- The part works one of four latches that hold a plug-in electrical unit in its cabinet. An electrician pushes it in 3.2 mm with a screwdriver, gives it half a turn and lets go.
- Datum: the front face of the unit's back, a painted sheet 1.9 mm thick with a 6.3 mm square hole.
- A pawl 2.28 mm thick lies against the sheet's rear face. It has a 4.6 mm square hole and must turn and slide with the part.
- A conical spring stands on the front face, 10 mm long when fitted. Its narrow end measures 10.6 mm outside and 8.6 mm inside, and pushes the part forward.
- Once released, the latch must not work loose by turning.
- Pushing the unit on takes up to 150 N. Latches are turned one by one, so one may carry it all, at the pawl, 12 mm off the axis.
- Dry indoor cabinet; 12,000 a year.

The stud has to slide, turn, lock itself and carry the pawl. At 12,000 a year I cold head it from soft C10C steel, which also lets the tail be peened. The neck is an undercut between collar and square, which the heading dies can't form, so it is turned afterwards. Then I zinc plate the stud.

The 11 mm head covers the spring's 10.6 mm end and has a 1.4 mm slot. Below it an 8 mm collar, 6.8 mm long, fits inside the spring. It meets the sheet after 10 − 6.8 = 3.2 mm, which limits the push.

The lock is a 6 mm square, 2.8 mm long, that sits in the sheet's square hole at rest. Pushed fully in, it stands 3.2 − 2.8 = 0.4 mm behind the sheet, and the narrower neck, nominally 5.9 mm, has taken its place. On release the spring draws the square back into the hole.

The tail is 4.5 mm square to drive the pawl, and is peened out to 7 mm so that the pawl can't come off. The full 150 N, acting 12 mm off the axis, bends the tail to 150 x 12 / 15.2 mm³ = 118 MPa.

CAD program (build123d, mm):

```python
"""Latch stud. z = 0 is the underside of the head, at rest 10 mm in front of the sheet's front face; +Z points to the electrician."""

from build123d import *

GA13 = 2.28
GA14 = 1.9
HEAD_D, HEAD_H, HEAD_EDGE, SLOT_W, SLOT_DEPTH = 11, 5, 1, 1.4, 2
COLLAR_D = 8
STUD_SQUARE = 4.5
STUD_RISE = 10
STUD_PUSH = 3.2
LOCK_FLATS = 6
LOCK_L = 2.8
NECK_D = 5.9
UP = (Align.CENTER, Align.CENTER, Align.MIN)
DOWN = (Align.CENTER, Align.CENTER, Align.MAX)


def slotted_head():
    with BuildPart(mode=Mode.PRIVATE) as head:
        Cylinder(HEAD_D / 2, HEAD_H, align=UP)
        fillet(head.edges().sort_by(Axis.Z)[-1], HEAD_EDGE)
        with Locations((0, 0, HEAD_H)):
            Box(HEAD_D, SLOT_W, SLOT_DEPTH, align=DOWN, mode=Mode.SUBTRACT)
    return head.part


def slotted_stud(d, shoulder):
    with BuildPart(mode=Mode.PRIVATE) as stud:
        add(slotted_head())
        Cylinder(d / 2, shoulder, align=DOWN)
        Box(STUD_SQUARE, STUD_SQUARE, shoulder + GA13, align=DOWN)
        with Locations((0, 0, -shoulder - GA13)):
            Cylinder(3.5, 1, align=DOWN)  # peened end
    return stud.part


with BuildPart() as stud:
    add(slotted_stud(NECK_D, STUD_RISE + GA14))
    Cylinder(COLLAR_D / 2, STUD_RISE - STUD_PUSH, align=DOWN)
    with BuildSketch(Plane.XY.offset(-STUD_RISE - GA14)):
        Circle(COLLAR_D / 2)
        Rectangle(LOCK_FLATS, LOCK_FLATS, mode=Mode.INTERSECT)
    extrude(amount=LOCK_L)

result = stud.part
```
